- Carries the drive for a robot's tool flange across the tilting wrist joint.
- Datum: the point where its axis meets the flange's axis at 90°; distances run along the shaft.
- At the near end it drives a bevel wheel of 34 teeth, module 2, 10 mm face, at 2 to 1.
- Two taper roller bearings, 15 mm bore, have their outer faces at 40.5 and 73 mm. A 0.5 mm shim lies outside each. Between their inner rings a spacer, 10.5 mm long and ground to set the preload, takes the clamping force past the rollers.
- A ring gear sits from 73.5 to 93.5 mm, with a 14 mm bore and a keyway 5 mm wide. It goes on last, and pushing it on must not load the bearings.
- Torque 17 N m continuous, 43 N m at the peak, reversing, up to 1,760°/s.
- Grease. 1,500 a year.

Half of 34 teeth is 17, and a bevel pinion that small, 37 mm over its tips, has little room for a bore and key. I cut it in one piece with the shaft, from 16MnCr5 bar, so the teeth can be case-hardened and the seats ground true to them.

Behind the pinion a 23 mm collar ends at 40 mm and backs the first shim. The journal is 15.01 mm for both bearings, and the tail steps down to 14.01, so that the bearings pass it freely and the ring gear gets a light press. The key seat in the tail is 16 mm long and 3 deep. The 11 mm circle that it leaves bears the peak at about 165 MPa of torsion.

An M5 thread in the end draws the ring gear on against the shaft itself, so no roller is loaded. The shaft stops at 92.5 mm, 1 mm short of the gear's seat, so the end washer clamps the gear. Between thread and key seat only 1.5 mm of metal remains, which I accept.

The part in FreeCAD (millimetres):

```python
"""Cross shaft."""

import math
import FreeCAD as App
import Part
from FreeCAD import Vector


def polar(r, angle):
    return Vector(r * math.cos(math.radians(angle)), r * math.sin(math.radians(angle)), 0)


PITCH = {3: 0.5, 4: 0.7, 5: 0.8, 6: 1, 8: 1.25, 10: 1.5, 12: 1, 14: 1, 16: 2, 25: 1.5, 36: 1.5, 44: 1.5}  # M12, M14 and those from M25 up are fine
SHAFT_FIT = 0.01

KEY = {9: (3, 1.4), 11: (4, 1.8), 14: (5, 2.3), 19: (6, 2.8)}  # DIN 6885: width, depth in the hub
KEYS = {"Cross shaft": (14, 75, 91), "J4 wheel": (14, -95.7, -85.7), "Drive shaft": (11, 1, 11)}  # the shaft's diameter, and the key's ends along it
SHIM = 0.5
LAPPED = 0.02
MODULE, PINION, WHEEL, WIDTH = 2, 17, 34, 10
STUB, DEDENDUM = 0.8, 1.35  # the addendum and the dedendum in modules
BEARINGS = {"6804": (20, 32, 7), "30202": (15, 35, 11.75), "32004": (20, 42, 15), "71818": (90, 115, 13), "RB6013": (60, 90, 13), "RA6008": (60, 76, 8)}
CROSS_TAPER = "30202"


def keyseat(name):
    d, start, end = KEYS[name]
    width, depth = KEY[d]
    top = d / 2 + depth - 0.3
    seat = Part.makeBox(width, width, end - start, Vector(top - width, -width / 2, start))
    corners = [e for e in seat.Edges if abs(e.Vertexes[0].X - e.Vertexes[1].X) > width / 2]
    return seat.makeFillet(width / 2 - 0.05, corners)


CROSS_CONES, CROSS_END, TAIL_D = (40.5, 73), 92.5, KEYS["Cross shaft"][0]  # the cross shaft, measured from the flange's axis: the bearings' back faces and its end
PRESSURE_ANGLE = math.radians(20)


def involute(a):
    return math.tan(a) - a


def gap_angle(module, teeth, backlash, r):
    """Half the angle of an involute gap at a radius."""
    pitch = module * teeth / 2
    return math.degrees((math.pi * module / 2 + backlash) / (2 * pitch) - involute(PRESSURE_ANGLE) + involute(math.acos(min(pitch * math.cos(PRESSURE_ANGLE) / r, 1))))


TOE = 1 - 2 * WIDTH / (MODULE * math.hypot(PINION, WHEEL))


def back_cone(teeth, mate):
    """The plane that touches the back cone; in it the teeth are those of a spur gear."""
    cone = math.atan2(teeth, mate)
    return App.Placement(Vector(0, 0, MODULE * mate / 2 / math.cos(cone) ** 2), App.Rotation(Vector(0, 1, 0), math.degrees(cone)))


def spur_teeth(teeth, mate):
    return teeth * math.hypot(teeth, mate) / mate


def bevel_rim(teeth, mate):
    """The (diameter, z) corners of the blank: the tips' inner and outer end, a land, and the foot of the back cone."""
    heel = back_cone(teeth, mate)
    tip, foot = [heel.multVec(Vector(MODULE * (spur_teeth(teeth, mate) / 2 + high), 0, 0)) for high in (STUB, -1.6)]
    return [(round(2 * r, 2), round(z, 2)) for r, z in ((TOE * tip.x, TOE * tip.z), (tip.x, tip.z), (tip.x, tip.z + 0.5), (foot.x, foot.z + 0.5))]


def bevel_gap(teeth, mate, factor):
    """The outline of a gap, scaled from the back cone toward the apex: two flanks from their foot to above the tip, and the round root."""
    spur, heel = spur_teeth(teeth, mate), back_cone(teeth, mate)
    radii = [MODULE * (spur / 2 + STUB * (0.31 * k - 1)) for k in range(8)]
    left, right = [[heel.multVec(polar(r, side * gap_angle(MODULE, spur, LAPPED / 2, r))) * factor for r in radii] for side in (1, -1)]
    flanks = []
    for points in (left, right):
        curve = Part.BSplineCurve()
        curve.interpolate(points)
        flanks.append(curve.toShape())
    bottom = heel.multVec(Vector(MODULE * (spur / 2 - DEDENDUM), 0, 0)) * factor
    root = Part.Arc(left[0], bottom, right[0]).toShape()
    return Part.Wire([flanks[0], root, flanks[1], Part.LineSegment(right[-1], left[-1]).toShape()])


PINION_RIM = bevel_rim(PINION, WHEEL)
CROSS_JOURNAL, CROSS_TAIL = BEARINGS[CROSS_TAPER][0] + SHAFT_FIT, TAIL_D + SHAFT_FIT  # a stud in the shaft's own end thread draws the ring gear on, over a key, so that no roller or tooth is loaded

# Turned blank, from (diameter, z) corners
profile = [(0, PINION_RIM[0][1]), *PINION_RIM, (23, PINION_RIM[-1][1]), (23, CROSS_CONES[0] - SHIM), (CROSS_JOURNAL, CROSS_CONES[0] - SHIM),
           (CROSS_JOURNAL, CROSS_CONES[1] - 0.35), (CROSS_TAIL, CROSS_CONES[1]),
           (CROSS_TAIL, CROSS_END - 0.5), (CROSS_TAIL - 2 * 0.5, CROSS_END), (0, CROSS_END)]
points = [Vector(d / 2, 0, z) for d, z in profile]
shaft = Part.Face(Part.makePolygon(points + points[:1])).revolve(Vector(0, 0, 0), Vector(0, 0, 1), 360)

# End thread with its tapping drill, and the keyseat
size, depth = 5, 10
drilled = depth + 2 * PITCH[size]
shaft = shaft.cut(Part.makeCylinder(size / 2, depth, Vector(0, 0, CROSS_END - depth)))
shaft = shaft.cut(Part.makeCylinder(round(size - PITCH[size], 1) / 2, drilled, Vector(0, 0, CROSS_END - drilled)))
shaft = shaft.cut(keyseat("Cross shaft"))

# Tooth gaps
ends = [bevel_gap(PINION, WHEEL, f) for f in (TOE - 0.08, 1.08)]
cutter = Part.makeLoft(ends, True, True)
for i in range(PINION):
    shaft = shaft.cut(cutter.rotated(Vector(0, 0, 0), Vector(0, 0, 1), i * 360 / PINION))

result = shaft.removeSplitter()
Part.show(result)
```
